A steel stop lever swings between two steel blocks, and something must soften the blow on both sides. 10,000 sets a year.

- The lever ends in a paddle 2.8 mm thick and 13.6 mm long along the shaft, between 11.2 and 17.7 mm from the axis. Each end has a notch 2.5 mm wide and 2 mm deep, at 14.45 mm from the axis.
- The blocks' faces are radial, from 12.2 to 18.1 mm, and 14.2 mm long.
- Contact must begin when a block's face is 13.5 degrees from the paddle's middle plane.
- A housing bore of 36.5 mm surrounds it all.
- Torque: 1.8 N m in normal duty, 3.7 N m at most when standing, 8.6 N m in a blow.
- 5 to 60 °C, some grease.

Contact at 13.5 degrees on each side makes the shape a pair of wedges, 27 degrees across in all. Their faces are radial like the blocks', so they meet flat. Midway out, each has 2.1 mm of rubber over the steel, with 1.5 mm at the root and 2.7 mm at the tip. The tip travels 1.4 times as far as the root but has 1.8 times the rubber, so the root is strained about 1.3 times as much.

The faces run from 12.3 to 17.7 mm from the axis and are 13 mm long, so the block's face is larger all round and no edge cuts in. The face of about 61 mm² carries 1.8 / 0.015 = 120 N in normal duty, which is 2.0 MPa on average, and somewhat more at the root. It rises to 4.0 MPa at 3.7 N m and to about 9.4 in a blow, so the rubber is hard: NBR of 90 Shore A, which also stands grease. Its life under blows has to be tested.

Both wedges are moulded on to the primed paddle in one shot. Rubber fills the notches and joins the two, so they stay on even if the bond starts to peel.

The model, in CadQuery:

```python
"""Lever bumper. Two wedges moulded on to the lever's paddle and joined through its notches; their faces are radial, so they meet the blocks flat.

Z runs along the shaft's axis, and z = 0 is the front face of the lever's arm; the paddle points to -X and begins 2.9 mm in front of that face.
"""

from math import radians, tan
import cadquery as cq

PADDLE_T, PADDLE_L, PADDLE_R, PADDLE_FROM = 2.8, 13.6, (11.2, 17.7), -2.9  # the arm's broad end
PADDLE_NOTCH_W, PADDLE_NOTCH_L = 2.5, 2  # the rubber runs through
CUSHION_R, CUSHION_L, CUSHION_ARC = (12, 17.2), 13, 27  # bonded wedges of 90 Shore A


def slope(length, angle):
    return length * tan(radians(angle))


def paddle():
    """The broad end of the lever's arm, with a notch in each edge."""
    return (
        cq.Workplane("XZ", origin=(-sum(PADDLE_R) / 2, 0, PADDLE_FROM + PADDLE_L / 2))
        .rect(PADDLE_R[1] - PADDLE_R[0], PADDLE_L)
        .extrude(PADDLE_T / 2, both=True)
        .pushPoints([(0, -PADDLE_L / 2), (0, PADDLE_L / 2)])
        .slot2D(2 * PADDLE_NOTCH_L, PADDLE_NOTCH_W, 90)
        .cutBlind(PADDLE_T, both=True)
    )


side = [(-r, slope(r, CUSHION_ARC / 2)) for r in CUSHION_R]
bumper = (
    cq.Workplane("XY", origin=(0, 0, PADDLE_FROM + PADDLE_L / 2))
    .polyline(side + [(x, -y) for x, y in side[::-1]])
    .close()
    .extrude(CUSHION_L / 2, both=True)
    .edges("|Z")
    .fillet(0.3)
    .cut(paddle())
)

result = bumper
```
